A sack gripper hangs from a robot's tool flange by a welded frame, and this part joins the frame to the flange. Its neighbours, measured from the flange's face and axis, are the flange itself, 184 mm across, twelve M12 threads on a 125 mm circle starting at 0°, two 10 mm locating pins on the same circle at 15° and 195° (counted anticlockwise as seen from below, from the side toward the gripper), and two frame tubes 40 mm square, 170 mm apart inside, whose tops are level with the face and whose ends lie 130 mm behind the axis. A slip ring's rotor, 55 mm thick with flats 48 mm apart, comes down through the middle and must turn with the frame, and a cable clamp needs an M10 thread near the rear; gripper and sack weigh 166 kg and hang up to 580 mm off the axis, and 100 are needed a year.

The load tilts the plate with 166 x 9.81 x 0.58 = 945 Nm. A 20 mm plate of S235, welded between the tubes over a length of 260 mm and then milled to 19.5 mm, takes it. At the weakest section, through the middle opening and two screw holes, 94 mm of width remains. If the tubes gave no help, the stress there would be about 158 MPa, still well under the 225 MPa at which S235 of this thickness yields.

The outline and the opening are cut by laser. The opening is 57 mm round with flats 48.6 mm apart. It drives the rotor with 0.3 mm of play on each flat, so the slip ring needs no separate driver, and the frame still drops off over it.

Welding pulls the plate out of true. The twelve 13.5 mm screw holes and the two 10 mm pin holes are therefore drilled and reamed in a jig on the finished frame. The jig is centred in the opening, since the rotor's flats have only 0.3 mm to spare. The flange reaches 7 mm past the weld seam on each side, so on the face as welded it would rock on the seams and the warp. The plate is therefore welded in 0.5 mm proud of the tubes. Before the holes are drilled, its upper face is milled flat and level with their tops, seams included, over its whole length and a width of 190 mm. The M10 thread for the clamp lies 110 mm behind the axis, clear of the screws.

The part in FreeCAD (millimetres):

```python
"""Mount plate."""

import math
import FreeCAD as App
import Part
from FreeCAD import Vector

CLEAR = {3: 3.4, 4: 4.5, 5: 5.5, 6: 6.6, 8: 9, 10: 11, 12: 13.5, 16: 17.5, 20: 22, 24: 26}


def polar(r, degrees):
    return r * math.cos(math.radians(degrees)), r * math.sin(math.radians(degrees))


def ring(d, count, first=None):
    return [polar(d / 2, (180 / count if first is None else first) + k * 360 / count) for k in range(count)]


CENTRE = [(0, 0)]
FLANGE_SCREWS, FLANGE_PINS = ring(125, 12, 0), ring(125, 2, 15)
SLIP_RING_D = 55
SLIP_RING_FLATS = 48
FRAME_WIDE = 250
TUBE = 40
FRAME_GAP = FRAME_WIDE - 2 * TUBE
MOUNT_SEAT = 0.5  # milled off the plate in the welded frame, down to the tubes' tops
MOUNT = (260, 20 - MOUNT_SEAT)


def drill(at, d, x=0, y=0):
    """Through holes from the underside, whose pattern is seen from below, about x, y."""
    return [Part.makeCylinder(d / 2, MOUNT[1], Vector(x + u, y - v, -MOUNT[1])) for u, v in at]


MOUNT_CUTS = drill(FLANGE_SCREWS, CLEAR[12]) + drill(FLANGE_PINS, 10) + drill(CENTRE, 10, -110, 42)


def make_mount_plate():
    plate = Part.makeBox(MOUNT[0], FRAME_GAP, MOUNT[1], Vector(-MOUNT[0] / 2, -FRAME_GAP / 2, -MOUNT[1]))
    # its flats turn the slip ring's rotor
    flats = SLIP_RING_FLATS + 0.6
    opening = Part.makeCylinder(SLIP_RING_D / 2 + 1, MOUNT[1], Vector(0, 0, -MOUNT[1])).common(
        Part.makeBox(2 * SLIP_RING_D, flats, MOUNT[1], Vector(-SLIP_RING_D, -flats / 2, -MOUNT[1])))
    return plate.cut([opening] + MOUNT_CUTS)


result = make_mount_plate()
Part.show(result)
```
